A propeller guard on a quadcopter is a thin aluminium hoop, 393 mm in outside radius, 96 mm high and 4 mm thick over its rolled edges. These are 7 mm high and rolled inward; between them the hoop is a single 0.6 mm strip, flush with its outside. An 18 mm square arm tube runs radially below it, with its centre 30 mm under the hoop's lower edge. This part carries the hoop where it crosses the tube. It also has to cover the hoop's butt joint, which lies at that point. People may push the guard sideways with 50 N at mid-height. The hoop must be replaceable without removing the part, and neither hoop nor tube may be drilled. It flies outdoors in sunlight, and 48 are made a year.

With no holes allowed, the part grips both neighbours by shape and adhesive. A sleeve 26 mm square and 51 mm long is bonded on the tube, with 3.85 mm walls. Above it, two curved pads form a saddle for the hoop.

The slot is 4.5 mm wide, which leaves 0.25 mm on each side of the rolled edge for a soft polyurethane bed. Above that edge the inner pad stands 3.65 mm from the strip, and the bed must fill this space too, or the pad's upper part carries nothing. A blade can cut that bed to free a damaged hoop. The hoop's lower edge rests on the slot's floor.

The pads are 176 mm wide and rise 32 mm, so they spread the load. A 50 N push at 48 mm height makes 2.4 N m, or roughly 110 N on a pad across that width. Each pad can therefore be 2.2 mm thin.

The pads alone would cover only the lower third of the hoop's joint and leave 64 mm of it bare. The pad on the hoop's outside therefore has a tongue over the joint, 40 mm wide and reaching 96 mm above the slot's floor, bedded on the hoop like the rest. It widens to 64 mm at the pad's upper edge, to avoid sharp corners there.

The sleeve flares to 48 mm under the pads to avoid a sharp neck. I print it in ASA, which stands sunlight, resting on its sleeve.

The model, in CadQuery:

```python
"""Inner bracket."""

import cadquery as cq

LOWER_Z = 600  # floor to the middle of the lower arms
ARM_RISE = 212  # lower arm to upper arm
UPPER_Z = LOWER_Z + ARM_RISE
TUBE = 18
SOCKET = TUBE + 0.3  # a sliding fit, or a bond line all round
LEAD_IN = 0.6
RING_R = 393
RING_H = 96
RING_T = 4
RING_Z = UPPER_Z + 30
PAD_T, PAD_PLAY = 2.2, 0.25
INNER_PAD = (176, -10, 32, 28)  # width, lower edge, upper edge, corner radius
TONGUE_W = 40  # covers the hoop's butt joint, up to the hoop's upper edge
BRACKET_W, BLEND_R = 26, 12
INNER_SLEEVE, FLARE_W = (362, 413), 48  # from the rotor axis; width of its blend into the pad


def tube_room(mouth, depth):
    """What a socket leaves free for its tube, behind the plane of its mouth."""
    room = cq.Workplane(mouth).rect(SOCKET, SOCKET).extrude(-depth)
    lead_in = (
        cq.Workplane(mouth)
        .rect(SOCKET + 2 * LEAD_IN, SOCKET + 2 * LEAD_IN)
        .workplane(offset=-LEAD_IN)
        .rect(SOCKET, SOCKET)
        .loft()
    )
    return room.union(lead_in)


def ring_band(thickness, low, high):
    """A band about the ring's middle line."""
    return (
        cq.Workplane("XY", origin=(0, 0, low))
        .circle(RING_R - RING_T / 2 + thickness / 2)
        .circle(RING_R - RING_T / 2 - thickness / 2)
        .extrude(high - low)
        .rotate((0, 0, 0), (0, 0, 1), 180)
    )


def saddle(pad, neck_z, socket):
    """Two curved pads with the ring's slot between them, on the given socket. Origin on the rotor axis, level with the ring's lower edge."""
    width, low, high, corner = pad
    half = [(BRACKET_W / 2 - 1, neck_z), (BRACKET_W / 2 + 12, low), (width / 2, low), (width / 2, high)]
    slot = RING_T + 2 * PAD_PLAY
    return (
        cq.Workplane("YZ", origin=(RING_R - 30, 0, 0))
        .polyline(half + [(-y, z) for y, z in reversed(half)])
        .close()
        .extrude(40)
        .edges("|X and >Z")
        .fillet(corner)
        .edges("|X")
        .filter(lambda e: abs(e.Center().z - low) < 0.01 and abs(e.Center().y) < width / 4)
        .fillet(20)
        .edges("|X")
        .filter(lambda e: abs(e.Center().z - low) < 0.01 and abs(e.Center().y) > width / 2 - 1)
        .fillet(3)
        .intersect(ring_band(slot + 2 * PAD_T, neck_z - 1, high + 1))
        .union(socket)
        .cut(ring_band(slot, 0, RING_H))
    )


arm_z, (start, end) = UPPER_Z - RING_Z, INNER_SLEEVE
low, top, inside, outside = arm_z - BRACKET_W / 2, arm_z + BRACKET_W / 2, RING_R - RING_T - PAD_T + 0.3, RING_R + PAD_T - 0.5
socket = (
    cq.Workplane("XZ", origin=(0, BRACKET_W / 2, 0))
    .polyline([(start, low), (end, low), (end, top), (outside, top), (outside, -1), (inside, -1), (inside, top), (start, top)])
    .close()
    .extrude(BRACKET_W)
    .edges("|Y")
    .filter(lambda e: start < e.Center().x - 1 < end - 2 and abs(e.Center().z - top) < 0.01)
    .fillet(BLEND_R)
    .edges("|Y and <Z")
    .fillet(1)
)

half = [(TONGUE_W / 2 + 2 * BLEND_R, INNER_PAD[2] - BLEND_R), (TONGUE_W / 2, INNER_PAD[2] + BLEND_R), (TONGUE_W / 2, RING_H)]
tongue = (  # continues the outer pad upward, and widens into it
    cq.Workplane("YZ", origin=(RING_R - RING_T, 0, 0))
    .polyline(half + [(-y, z) for y, z in reversed(half)])
    .close()
    .extrude(10)
    .edges("|X and >Z")
    .fillet(6)
    .intersect(ring_band(RING_T + 2 * PAD_PLAY + 2 * PAD_T, 0, RING_H + 1))
    .cut(ring_band(RING_T + 2 * PAD_PLAY, 0, RING_H + 1))
)

flare_z = top - 3.5
flare = (  # the sleeve flares into the pad
    cq.Workplane("YZ", origin=(end - 2, 0, flare_z))
    .rect(BRACKET_W - 1, 6)
    .transformed(offset=(0, INNER_PAD[1] + 3 - flare_z, RING_R - (end - 2)))
    .rect(FLARE_W, 6)
    .loft()
)

mouth = cq.Plane(origin=(start, 0, arm_z), xDir=(0, 1, 0), normal=(-1, 0, 0))
result = (
    saddle(INNER_PAD, arm_z + 6, socket)
    .union(tongue)
    .union(flare)
    .cut(tube_room(mouth, end - start))
)
```
